- A drone's spray tank empties through a neck in its floor, closed by a screwed cap. This ring seals the two.
- Neck end: flat, 26 mm bore, 35 mm outside.
- Cap floor: flat, in a recess 36.5 mm across.
- A strainer hangs in the neck. Its rim, 28.5 mm across and 2 mm thick, lies on the neck's end and is the hard stop for the cap.
- The pump sucks from here: a leak drips pesticide, or draws air into the spray.
- Pressure: about 0.03 bar of liquid, or light suction.
- Contact with pesticides and their solvents, for whole seasons.
- The cap is opened by hand to clean the strainer.
- 2,000 a year, plus spares.

Solvents in the spray decide the material: FKM resists them where common rubbers may swell. With hardly any pressure, a flat ring is enough, and it is die-cut from sheet.

The strainer's rim leaves a 2 mm gap. The ring is 2.5 mm thick, so it is squeezed by 0.5 mm, a fifth, however hard the cap is turned. That seals without crushing the rubber or making the cap hard to open, provided that the rubber has room to spread.

The bore is 28 mm, half a millimetre under the strainer's rim. The ring therefore stays on the rim when the cap comes off, and isn't lost in the field.

The outside is 34 mm, well short of the recess. Squeezed rubber keeps its volume: a ring 35.6 mm across would hold 949 mm³, but the 2 mm gap between the strainer's rim and the wall of the cap's recess holds only 817 mm³. The rest would have to be forced out past the neck's edge, so the cap would turn hard and might stop short of the strainer's rim. At 34 mm the ring holds 730 mm³ and spreads to about 35.7 mm when squeezed, which covers all of the neck's end face outside the strainer's rim and leaves almost 0.4 mm all round in the recess.

The part in OpenSCAD (millimetres):

```openscad
// Outlet seal.

$fn = 96;

NECK_DEPTH = 2;
SEAL_T = 2.5;
STRAINER_RIM = 28.5;
OUTLET_D = 40;

eps = 0.01;

outside = OUTLET_D - 2 * NECK_DEPTH - 2;  // leaves room in the cap's recess for the squeezed rubber
bore = STRAINER_RIM - 0.5;
thickness = SEAL_T;

module ring(outside, bore, z0, z1) {
    translate([0, 0, z0])
        difference() {
            cylinder(d = outside, h = z1 - z0);
            translate([0, 0, -eps])
                cylinder(d = bore, h = z1 - z0 + 2 * eps);
        }
}

ring(outside, bore, 0, thickness);
```
